Job: close the back of an open, hollow strain wave reducer in a robot joint, and carry the rear bearing and seal of its input shaft. Two per robot, 600 a year. Z = 0 is the back face of the reducer's output flange; Z runs away from the reducer.

- Output flange: 142 mm across, twelve screws M5 on a 132 mm circle, a central recess 96 mm in diameter and 2.5 mm deep, and a 116 × 2 O-ring in its face.
- The same screws go on into the moving link. The link has a 142 mm seat and a 92 mm hole behind it.
- Shaft: 6809 bearing (45 × 58 × 7), which starts 2.7 mm inside the reducer and needs a little end float; 45 × 55 × 4 lip seal outside it.
- In one of the joints a cable tube is fixed to the cap with four M3 screws on a 65 mm circle.
- Peak torque through the joint: 433 N m. Greased for life.

The cap is clamped between output flange and link, so the joint's whole torque crosses it as friction: 433 / 0.066 / 12 = 547 N at each M5 screw. A solid flange 3 mm thick and 141.6 mm across, under all twelve screws, passes that on without screws of its own. Its flat face also closes the O-ring.

Everything is round and coaxial, so it is turned from 6061 and then drilled. A 95.98 mm spigot, 2.3 mm long, centres it in the recess. It slides in, so the bearing's seat keeps its 58.02 mm.

A boss of 88 mm goes through the link's 92 mm hole and ends at Z = 10. It makes room for the bearing, a 1.5 mm shoulder with 0.2 mm of float, and the 4 mm seal. The M3 threads for the cable tube are 5.8 mm deep. Both joints get them, so there is one part to stock.

The part in FreeCAD (millimetres):

```python
"""Rear cap 32.
It is drawn in the reducer's frame: z = 0 is the circular spline's face, 32 mm from the brief's Z = 0, and z runs the other way, so z = -32 - Z."""

import math
import FreeCAD as App
import Part
from FreeCAD import Vector

LEAD = 0.5
SLIP = 0.02
PITCH = {3: 0.5, 4: 0.7, 5: 0.8, 6: 1, 8: 1.25, 10: 1.5}
TAP_DRILL = {3: 2.5, 4: 3.3, 5: 4.2, 6: 5, 8: 6.8, 10: 8.5}
CLEAR = {3: 3.4, 4: 4.5, 5: 5.5}
DRILL_POINT = 140

FLANGE, FLANGE_PCD, FLANGE_SCREWS = 142, 132, 12
SCREW = 5
LENGTH = 32
BOSS = 88
BACK = 3
CAP_RECESS = 2.5
REAR_BOSS = 10
RING_SHOULDER = 1.5
END_FLOAT = 0.2
INPUT_SEAL_RISE, INPUT_SEAL_WIDTH, SEAL_STOP = 5, 4, 1  # section of the input shafts' lip seals, and the shoulder behind them
BEARINGS = {"6809": (45, 58, 7)}
DEPTH = LENGTH + BACK
END = -LENGTH - REAR_BOSS


def polar(radius, angle):
    return radius * math.cos(math.radians(angle)), radius * math.sin(math.radians(angle))


def bolt_circle(pcd, count, half_step=False):
    return [polar(pcd / 2, (k + half_step / 2) * 360 / count) for k in range(count)]


def chamfered(profile):
    """A profile of (r, z) corners; a third number chamfers that corner."""
    points = []
    for before, (r, z, *size), after in zip(profile[-1:] + profile, profile, profile[1:] + profile[:1]):
        for other in (before, after) if size else ():
            share = size[0] / math.dist((r, z), other[:2])
            points.append((r + (other[0] - r) * share, z + (other[1] - z) * share))
        points += [] if size else [(r, z)]
    return points


def turned(profile):
    points = [Vector(r, 0, z) for r, z in chamfered(profile)]
    face = Part.Face(Part.makePolygon(points + points[:1]))
    return face.revolve(Vector(0, 0, 0), Vector(0, 0, 1), 360)


def point_of(d):
    return d / 2 / math.tan(math.radians(DRILL_POINT / 2))


def tapped(size, depth):
    """A tapped hole's tool, from its mouth at z = 0 upwards."""
    r, core = size / 2, TAP_DRILL[size] / 2
    drilled = depth + 2 * PITCH[size]
    return turned([(0, -0.1), (r, -0.1), (r, depth), (core, depth), (core, drilled), (0, drilled + point_of(2 * core))])


def cap_bore(bearing, outer_end, inner_end):
    """The inside of a cap from its outer end: the seal's seat, a shoulder, and the bearing's seat."""
    seal, seat = BEARINGS[bearing][0] / 2 + INPUT_SEAL_RISE, (BEARINGS[bearing][1] + SLIP) / 2
    floor, shoulder = outer_end + INPUT_SEAL_WIDTH, outer_end + INPUT_SEAL_WIDTH + RING_SHOULDER
    return [(seal, outer_end, LEAD), (seal, floor), (seal - SEAL_STOP, floor, 0.2), (seal - SEAL_STOP, shoulder, 0.2), (seat, shoulder), (seat, inner_end, 0.3)]


def make_rear_cap():
    """Its spigot centres it in the flexspline; the flange screws clamp it between that and the link, on the reducer's O-ring."""
    spigot, flange, boss, top = (BOSS + 8 - SLIP) / 2, FLANGE / 2 - 0.2, BOSS / 2, CAP_RECESS - END_FLOAT - LENGTH
    cap = turned([(spigot, top, 0.3), (spigot, -LENGTH), (flange, -LENGTH, 0.2), (flange, -DEPTH, 0.3), (boss, -DEPTH), (boss, END, LEAD),
                  *cap_bore("6809", END, top)])

    # flange screws
    holes = [Part.makeCylinder(CLEAR[SCREW] / 2, BACK + 1, Vector(x, y, -DEPTH - 0.5))
             for x, y in bolt_circle(FLANGE_PCD, FLANGE_SCREWS, True)]

    # cable sleeve
    tool = tapped(3, 5.8)
    sleeve_pcd = BEARINGS["6809"][1] + 7
    holes += [tool.translated(Vector(x, y, END)) for x, y in bolt_circle(sleeve_pcd, 4, True)]
    return cap.cut(holes)


result = make_rear_cap()
Part.show(result)
```
